The lid of our vacuum centrifuge needs a lower frame that keeps its glass in and gives the hand a hold at the front. Datum: chamber axis and frame underside; x rearward, mm.

- Glass: octagon, 252 across flats, 1.3 kg, underside at z 4.8 to 6. The 5 mm foam below it must stay squeezed.
- Chamber seal: rises through the frame to the glass, up to 118 radius.
- Lid shell: inner faces at x 133.5 and y ±137.5, front lip at z 2.5, fixing points at (±127, ±70) and (0, ±130.5).
- Strike: two 4 mm legs at x -115 and -95, y -113.
- Buffers on the deck: (-140, ±100).
- Deck: 3 below you; from x -158 forward it slopes down at 45°.

A 100 N pull on the locked lid, 304 from the hinge, puts 100 × 304 / 245 = 124 N on the strike. Hands and ethanol touch the frame. 300 a year.

The frame lies flat between deck and glass, so it is a plain plate: 2 mm aluminium 5052, laser cut and powder coated. The cut edges are broken first, because a hand pulls on them. At 2 mm it passes just under the shell's lip and squeezes the 5 mm foam to between 2.8 and 4 mm.

The window is an octagon like the glass, 242 mm across flats. This gives the pane an even 5 mm ledge and leaves 3 mm or more around the seal.

An octagon in a rectangle leaves broad corners. The strike sits in one of them, with its leg holes well away from the window. The front band is 34 mm wide, against 12 mm at the rear, because handle and buffers load it.

The handle is a tab of the same plate, 110 mm wide for a whole hand. It projects 14 mm, out over the sloping panel, where about 13 mm opens under its tip for the fingers. The outline clears the shell's rear and side walls by 0.5 mm.

The part in build123d (millimetres):

```python
"""Lid frame."""

from build123d import *

CX = 213
CY = 471
LT = 1.5
FRAME_T = 2
LID_FRONT = -156
LID_REAR = 135
LID_HALF = 139
WINDOW = 242
TAB = (14, 110)
STRIKE_X = 108
STRIKE_Y = 358
STRIKE_R = 10
CUT, FLIP = Mode.SUBTRACT, Rot(180, 0, 0)


def grid(dx, dy, z=0):
    return [Pos(i * dx / 2, j * dy / 2, z) for i in (-1, 1) for j in (-1, 1)]


def within(frame, places, turn=Location()):
    return [frame * p * turn for p in places]


STRIKE_LEGS = [Pos(STRIKE_X - CX + x, STRIKE_Y - CY) for x in (-STRIKE_R, STRIKE_R)]
FRAME_SCREWS = within(Location(), grid(254, 140) + [Pos(0, y) for y in (-130.5, 130.5)], FLIP)


def rod(d, z0, z1, mode=Mode.ADD):
    with Locations((0, 0, (z0 + z1) / 2)):
        Cylinder(d / 2, z1 - z0, mode=mode)


def holes(places, d, depth):
    with Locations(*places):
        rod(d, -depth, 0, CUT)


def octagon(across, mode=Mode.ADD):
    RegularPolygon(across / 2, 8, major_radius=False, rotation=22.5, mode=mode)


front, rear = LID_FRONT + 1, LID_REAR - LT - 0.5
with BuildPart() as frame:
    with BuildSketch() as flat:
        with Locations(((front + rear) / 2, 0)):
            Rectangle(rear - front, 2 * (LID_HALF - LT - 0.5))
        with Locations((front, 0)):
            RectangleRounded(2 * TAB[0], TAB[1], 6)  # handle
        octagon(WINDOW, CUT)
    extrude(amount=FRAME_T)
    holes(FRAME_SCREWS, 3.4, FRAME_T)
    holes([p * FLIP for p in STRIKE_LEGS], 4.5, FRAME_T)

result = frame.part
```
